Design the input shaft of a 10:1 worm reducer: 5.8 N m at 1,750 rpm, both directions, 1.5 times that in a jam. Positions run along its axis from the wheel's centre line, motor side negative.

- Motor: 7/8 in shaft, 3/16 in key; its tip reaches -69 and its face is at -123. It slides in and needs 45 mm of engagement.
- Seal: 38 bore, from -97 to -90.
- Bearing cones: 40 bore, 15 wide, inner face at -49; 25 bore, 15 wide, inner face at +47.2. Both are pressed on.
- Wheel: 30 teeth, 20 wide, 63.5 away, bronze. It is cut for a right-handed three-start worm of axial module 3.2, 28 pitch diameter and 20 degrees. Its tips come within 11.2 of your axis; its flanks end 17 from it.
- A fixed wall stands at +70.

The mesh pushes along the shaft with 1.04 kN at full load. It runs in oil. 2,000 a year, and we have no thread grinder.

Sliding under load against bronze calls for a hard, smooth thread. I use 16MnCr5 bar, turned, bored, threaded and keyslotted, then case-hardened all over. Bearing seats and the seal land are ground; the flanks are finished before hardening and polished after it.

The thread is 33.6 across its tips, 0.2 inside the end of the wheel's flanks, and 21 at its root, which leaves the wheel's tips 0.7. It is 56 long and runs out at 45 degrees into 20.6 mm necks. Bending peaks at about 22 N m under the wheel; even in a neck that would be only 26 MPa.

The motor end is a 38 mm quill that starts at -117, 6 short of the motor's face. Its 22.25 bore takes 48 mm of the motor shaft and ends at -64, before the bearing. The keyway is blind, so a wider groove at its end gives the slotting tool's chips room.

Collars of 44 and 31 pass the thrust to the cones. Shallow reliefs beside them let the grinding wheel run out.

CAD program (CadQuery, mm):

```python
"""Worm shaft."""

from math import atan, cos, pi, radians, tan
import cadquery as cq

STARTS = 3
AXIAL_MODULE = 3.2
PRESSURE_ANGLE = 20
WORM_PITCH_D, WORM_LENGTH, ADDENDUM, DEDENDUM = 28, 56, 2.8, 3.5
WORM_D, WORM_ROOT_D = WORM_PITCH_D + 2 * ADDENDUM, WORM_PITCH_D - 2 * DEDENDUM
AXIAL_PITCH = pi * AXIAL_MODULE
LEAD = STARTS * AXIAL_PITCH
LEAD_ANGLE = atan(LEAD / (pi * WORM_PITCH_D))
FLANK = atan(tan(radians(PRESSURE_ANGLE)) / cos(LEAD_ANGLE))
GROOVE_FLOOR = AXIAL_PITCH / 2 - 2 * DEDENDUM * tan(FLANK)
LENGTH = 146
END = LENGTH / 2
FRONT_BORE = 62
REAR_BORE = 52
SPIGOT_LENGTH = 9
INPUT_SEAL = (38, 52, 7)
WORM_SHIM = (42, REAR_BORE, 0.5)
FRONT_BEARING = 40, FRONT_BORE, 15, 15, 12, 53.4, 10.9  # 32908
REAR_BEARING = 25, REAR_BORE, 16.25, 15, 13, 41.1, 14  # 30205
PRESS, END_PLAY = 0.02, 0.06  # the cones' mean grip on m5 seats; the shaft's end play
FRONT_X = SPIGOT_LENGTH - END + FRONT_BEARING[2] + END_PLAY / 2
REAR_X = END - SPIGOT_LENGTH - WORM_SHIM[2] - REAR_BEARING[2] - END_PLAY / 2
QUILL_D, QUILL_END = INPUT_SEAL[0], -117
QUILL_BORE, QUILL_KEY_W, QUILL_KEY_TO = 22.25, 4.79, 13.5  # for the 7/8 in shaft and 3/16 in key of a NEMA 140TC motor
QUILL_FLOOR, CHIP_ROOM_D, CHIP_ROOM_W = -64, 28, 4
WORM_NECK_D, FRONT_COLLAR_D, REAR_COLLAR_D, COLLAR_W, WORM_END = 20.6, 44, 31, 3, 65
CENTRE_DEPTH, RELIEF_W, RELIEF_DEPTH = 3, 2, 0.3  # the rear end's centre hole, and the grinding reliefs
CENTRE_D = 2 * CENTRE_DEPTH * tan(radians(30))
FRONT_RELIEF = FRONT_BEARING[0] - 2 * RELIEF_DEPTH, FRONT_X - RELIEF_W, FRONT_X
REAR_RELIEF = REAR_BEARING[0] - 2 * RELIEF_DEPTH, REAR_X, REAR_X + RELIEF_W


def section(*points):
    """A half section through the z axis, from its corners as (diameter, z)."""
    return cq.Workplane("XZ").polyline([(d / 2, z) for d, z in points]).close()


def groove(d, z_a, z_b):
    """The ring that a grooving tool takes out of a shaft, down to d."""
    return section((d, z_a), (d + 4, z_a), (d + 4, z_b), (d, z_b)).revolve()


def quill_outline():
    """From the quill's end to the front collar."""
    seat, start = FRONT_BEARING[0] + PRESS, FRONT_X - FRONT_BEARING[2]
    return [(QUILL_D - 2, QUILL_END), (QUILL_D, QUILL_END + 2.5), (QUILL_D, start - 3), (seat, start - 1),
            (seat, FRONT_X), (FRONT_COLLAR_D, FRONT_X), (FRONT_COLLAR_D, FRONT_X + COLLAR_W)]


def worm_outline():
    """From the front collar to the rear end"""
    seat, half, rise = REAR_BEARING[0] + PRESS, WORM_LENGTH / 2, WORM_D - WORM_NECK_D
    collar, rear = FRONT_X + COLLAR_W, REAR_X - COLLAR_W
    return [(WORM_NECK_D, collar + 5), (WORM_NECK_D, -half), (WORM_D, rise / 2 - half),
            (WORM_D, half - rise / 2), (WORM_NECK_D, half), (WORM_NECK_D, rear - 5), (REAR_COLLAR_D, rear),
            (REAR_COLLAR_D, REAR_X), (seat, REAR_X), (seat, WORM_END - 1), (seat - 2, WORM_END)]


shaft = section((0, QUILL_END), *quill_outline(), *worm_outline(),
                (CENTRE_D, WORM_END), (0, WORM_END - CENTRE_DEPTH)).revolve()
for size in (FRONT_RELIEF, REAR_RELIEF):
    shaft = shaft.cut(groove(*size))

room = QUILL_FLOOR - CHIP_ROOM_W
bore = section((0, QUILL_END), (QUILL_BORE + 2, QUILL_END), (QUILL_BORE, QUILL_END + 1), (QUILL_BORE, room),
               (CHIP_ROOM_D, room), (CHIP_ROOM_D, QUILL_FLOOR), (0, QUILL_FLOOR)).revolve()
keyway = cq.Workplane("XY", origin=(0, 0, QUILL_END)).box(
    QUILL_KEY_TO, QUILL_KEY_W, room - QUILL_END, centered=(False, True, False))
shaft = shaft.cut(bore).cut(keyway)

# The grinder can't follow a helix, so the flanks are finished one at a time and polished after hardening
top = WORM_D + 1
floor, mouth = GROOVE_FLOOR / 2, GROOVE_FLOOR / 2 + (top - WORM_ROOT_D) / 2 * tan(FLANK)
gap = section((WORM_ROOT_D, -floor), (top, -mouth), (top, mouth), (WORM_ROOT_D, floor))
turn = gap.sweep(cq.Wire.makeHelix(LEAD, LEAD, WORM_PITCH_D / 2), isFrenet=True, transition="transformed")
for start in range(STARTS):
    for z in (-LEAD, 0):
        shaft = shaft.cut(turn.rotate((0, 0, 0), (0, 0, 1), 360 * start / STARTS).translate((0, 0, z)))

result = shaft
```
